The side gate of a lift truck's cab has three horizontal bars, each hinged at its rear end. When the top bar is swung up through 75°, the two below must follow and stay parallel. Your part makes them.

It hangs on three pins with 12 mm shoulders, one on each bar, at heights of 65, 580 and 945 mm above the underside of the cab's floor. All three are the same distance from their hinges. Between washer and pin head there is 10.5 mm for the part, paint included.

It lifts the two lower bars, about 50 N in all, and takes knocks from boots and boxes. People should see it easily. Make 40 a year.

Because the three pins sit equally far from their hinges, the part stays upright through the whole swing. A straight bar is therefore enough.

I use bright drawn mild steel flat, 20 x 10 mm. The 10 mm leaves 0.5 mm of end float on the pins before paint; hot rolled flat can be 0.5 mm thicker, and would take all of it. With 50 N to lift, stress hardly counts; the section is there for the knocks.

The holes are 12.25 mm, a free fit on the 12 mm shoulders, with 3.9 mm of steel on each side. They lie at 65, 580 and 945 mm. The bar runs 18 mm past the outer two, which makes it 916 mm long.

It is sawn, drilled and powder coated white, so that the moving part stands out. The holes are plugged for the coating: 0.1 mm of powder all round would leave only 0.05 mm of play on the pins.

CAD program (OpenSCAD, mm):

```openscad
// Gate link.

$fn = 96;

GATE_T = 10;
GATE_PIN_D = 12;
TOE_BOARD_Z = 65;
GATE_RAIL_Z = 580;
GATE_ARM_Z = 945;
GATE_Z = [TOE_BOARD_Z, GATE_RAIL_Z, GATE_ARM_Z];

eps = 0.01;

module link() {
    difference() {
        translate([-GATE_T / 2, -10, TOE_BOARD_Z - 18])
            cube([GATE_T, 20, GATE_ARM_Z - TOE_BOARD_Z + 36]);
        for (z = GATE_Z)
            translate([0, 0, z])
                rotate([0, 90, 0])
                    cylinder(d = GATE_PIN_D + 0.25, h = GATE_T + 2 * eps, center = true);
    }
}

link();
```
